This outlet fitting closes the valve bore of a steering pump, meters the oil leaving it and carries the pressure line's M14 × 1.5 hollow bolt, which enters 10 mm. Depths count from the housing's face: an M20 × 1.5 thread runs to 13.3 mm, a room 18.5 mm across to 17 mm, and a 14 mm bore from there on; a 20 × 24 × 1.5 mm copper ring seals on the face, and a spool rests against the fitting's inner end at 34.5 mm. Pump oil at up to 10.3 MPa arrives at about 33.5 mm; the fitting must pass 7.5 l/min at a drop of 0.22 MPa, and show the pressure after that drop to a passage opening at about 16 mm, sealed from the oil before it by a 10.5 × 2 mm O-ring. The plant fits 60,000 a year.

A fitting with a hexagon and many diameters is turned from 24 mm hexagon bar, in free-cutting steel 11SMnPb30.

The inner end is a 10 mm stem, so oil can flow round it in the 14 mm bore. One 3.1 mm cross hole meters it into the 6 mm centre bore: with a discharge coefficient of 0.73 it passes 7.5 l/min at 0.22 MPa. The end stays closed, which gives the spool its stop.

The shank behind is 13.9 mm across, with a groove 10.8 mm in diameter that squeezes the O-ring by 20%. Outward of it, a 1.5 mm hole opens the metered pressure to the passage.

The weakest section under the tightening force is the 17.8 mm thread relief round the M14 thread: 95 mm². Tightened to 20 kN, it sees 210 MPa. The collar behind the relief centres the copper ring.

The part in FreeCAD (millimetres):

```python
"""Union. z runs outward along the valve bore; the housing's face is at z = 45, so a depth from that face is 45 - z."""

import math
import FreeCAD as App
import Part
from FreeCAD import Vector

VALVE_FACE = 45
GROOVE_W = 2.6
SENSE_Y = 30.5
VALVE_D = 14
SPOOL_NOSE = 10.5
DAMPER_D = 1.5
FINE, COPPER_T = 1.5, 1.5  # pitch of union and banjo bolt; DIN 7603 rings
UNION_D, UNION_AF, UNION_END, UNION_THREAD, UNION_BORE = 20, 24, 54.5, 34, 6  # 8 mm of thread carry 20 kN at 55 MPa
UNION_SEAT = VALVE_FACE + COPPER_T
UNION_GROOVE, UNION_RELIEF = (10.8, 22, 22 + GROOVE_W), (17.8, UNION_SEAT - 3.6, UNION_SEAT - 1.1)  # the collar behind the relief centres the copper ring
ORIFICE_D, ORIFICE_Y, UNION_FLOOR = 3.1, 16, 13.5
UNION = [(9, SPOOL_NOSE), (10, SPOOL_NOSE + 0.5), (10, 19), (13.1, 19), (13.9, 20), (13.9, UNION_THREAD),
         (UNION_D - 2, UNION_THREAD), (UNION_D, UNION_THREAD + 1), (UNION_D, UNION_SEAT)]
BANJO_D = 14
BANJO_THREAD = 12.3
BANJO_DRILLED = 14.8


def tan(degrees):
    return math.tan(math.radians(degrees))


def revolved(corners):
    """A round body about z, from its half section (radius, z)."""
    points = [Vector(r, 0, z) for r, z in corners]
    face = Part.Face(Part.makePolygon(points + points[:1]))
    return face.revolve(Vector(0, 0, 0), Vector(0, 0, 1), 360)


def turned(steps):
    """A solid round body about z, from its steps (diameter, z)."""
    return revolved([(0, steps[0][1]), *[(d / 2, z) for d, z in steps], (0, steps[-1][1])])


def tube(outer, inner, z0, z1):
    base = Vector(0, 0, z0)
    return Part.makeCylinder(outer / 2, z1 - z0, base).cut(Part.makeCylinder(inner / 2, z1 - z0, base))


def hexagon(flats, z0, z1):
    """A hexagon with the corners of its top turned off."""
    r = flats / 2 / math.cos(math.radians(30))
    points = [Vector(r * math.cos(math.radians(a)), r * math.sin(math.radians(a)), z0) for a in range(0, 360, 60)]
    prism = Part.Face(Part.makePolygon(points + points[:1])).extrude(Vector(0, 0, z1 - z0))
    return prism.common(turned([(1.2 * flats, z0), (1.2 * flats, z1 - 0.07 * flats), (0.96 * flats, z1)]))


# stepped bore from the top, ending in a drill's point
bore = revolved([
    (0, UNION_END),
    (BANJO_D / 2, UNION_END),
    (BANJO_D / 2, UNION_END - BANJO_THREAD),
    ((BANJO_D - FINE) / 2, UNION_END - BANJO_THREAD),
    ((BANJO_D - FINE) / 2, UNION_END - BANJO_DRILLED),
    (UNION_BORE / 2, UNION_END - BANJO_DRILLED),
    (UNION_BORE / 2, UNION_FLOOR),
    (0, UNION_FLOOR - UNION_BORE / 2 / tan(140 / 2)),
])

union = (
    turned(UNION)
    .fuse(hexagon(UNION_AF, UNION_SEAT, UNION_END))
    .cut(tube(UNION_AF, *UNION_GROOVE))
    .cut(tube(UNION_AF, *UNION_RELIEF))
    .cut(bore)
)

# cross holes, from the +x side into the bore
for d, y in ((ORIFICE_D, ORIFICE_Y), (DAMPER_D, SENSE_Y)):
    union = union.cut(Part.makeCylinder(d / 2, VALVE_D, Vector(0, 0, y), Vector(1, 0, 0)))

result = union.removeSplitter()
Part.show(result)
```
